The back of a gilt clock case has a 93 mm round opening, in a flat seat 97.6 mm wide, and this ring finishes it, carries a door and anchors the clock. From the opening's centre at the seat, seen from behind: two straps from the clock movement end 4.5 mm inside, with M3 nuts 26 mm to the left and right, and each is pulled outward with up to 50 N to hold the clock in the case. The door is a disc 78 mm across and 1.5 mm thick, which should lie flush; its hinge leaf is soldered beside it on the right, 7.5 mm wide from the pivot line, and a turn button pivots on an M3 screw 43.5 mm out, 30° below level on the left. A clockmaker must reach the pendulum through the opening, with the clock still held. Indoors; 24 a year.

Nearly every surface is round, so I turn the ring from brass C360 and gilt it. A 92.4 mm spigot centres it in the opening with 0.3 mm of play a side, and the 97 mm flange bears on the seat.

The door drops into a recess 78.6 mm wide and 1.5 mm deep, and rests on a ledge. Outside it a flat rim some 9 mm wide takes the hinge leaf and the tapped hole for the button.

The straps must hold with the door open, so they can't hang on the door. I turn a 2.5 mm web inside the ring and mill it away except for two ears, 10 mm wide. The ears' inner faces lie 4 mm in, 0.5 mm short of the straps, so the screws draw up tight on the case. At an ear's root, 50 N × 11.5 mm / 10.4 mm³ is 55 MPa, and the corners there are rounded. Above and below the ears the opening stays free for the fingers.

The part in build123d (millimetres):

```python
"""Rear bezel. The straps are screwed to its two ears, so that the movement stays fast when the door is open."""

import math
from build123d import *

OPENING_D = 93
BEZEL_D = 97
M3_CLEAR = 3.4


def polar(r, angle, centre=(0, 0)):
    return centre[0] + r * math.cos(math.radians(angle)), centre[1] + r * math.sin(math.radians(angle))


def outline(*points, on=Plane.XY):
    """A closed sketch through points (u, v); a point (u, v, mid_u, mid_v) is reached by an arc through mid."""
    edges = []
    for a, b in zip(points, points[1:] + points[:1]):
        if math.dist(a[:2], b[:2]) > 1e-6:
            edges.append(Edge.make_three_point_arc(a[:2], b[2:], b[:2]) if len(b) == 4 else Edge.make_line(a[:2], b[:2]))
    face = Face(Wire(edges))
    return on * (face if face.normal_at().Z > 0 else -face)


def section(*points):
    """Half the section (radius, height) of a turned piece."""
    return outline(*points, on=Plane.XZ)


def peg(at, along, d, length):
    """A round from a point along a direction: a hole, a pin or a boss."""
    return Solid.make_cylinder(d / 2, length, Plane(origin=at, z_dir=along))


PIVOT_SCREW_M = 3
DOOR_R, DOOR_T, DOOR_PLAY, DOOR_LEDGE, REAR_FACE, EAR_R, EAR_W, EAR_Z, EAR_T = 39, 1.5, 0.3, 1.5, 2.5, 21, 10, -4, 2.5
BUTTON_ANGLE = 210
BUTTON_R = 43.5
STRAP_REAR = 26
SPIGOT_R = OPENING_D / 2 - 0.3
REAR_BEZEL_SECTION = [(EAR_R, EAR_Z), (SPIGOT_R - 0.4, EAR_Z), (SPIGOT_R, EAR_Z + 0.5), (SPIGOT_R, 0), (BEZEL_D / 2, 0), (BEZEL_D / 2, REAR_FACE - 0.5), (BEZEL_D / 2 - 0.5, REAR_FACE), (DOOR_R + DOOR_PLAY, REAR_FACE),
                      (DOOR_R + DOOR_PLAY, REAR_FACE - DOOR_T), (DOOR_R - DOOR_LEDGE, REAR_FACE - DOOR_T), (DOOR_R - DOOR_LEDGE, EAR_Z + EAR_T), (EAR_R, EAR_Z + EAR_T)]


def rear_opening():
    with BuildSketch() as opening:
        Circle(DOOR_R - DOOR_LEDGE)
        Rectangle(2 * DOOR_R, EAR_W, mode=Mode.SUBTRACT)
        fillet(opening.vertices(), 3.5)
        Circle(EAR_R)
    return opening.sketch.face()


with BuildPart() as bezel:
    revolve(section(*REAR_BEZEL_SECTION))
    extrude(rear_opening(), -EAR_Z, dir=(0, 0, -1), mode=Mode.SUBTRACT)
    add([peg((s * STRAP_REAR, 0, EAR_Z), (0, 0, 1), M3_CLEAR, EAR_T) for s in (-1, 1)], mode=Mode.SUBTRACT)
    add(peg((*polar(BUTTON_R, BUTTON_ANGLE), EAR_Z), (0, 0, 1), PIVOT_SCREW_M, REAR_FACE - EAR_Z), mode=Mode.SUBTRACT)

result = bezel.part
```
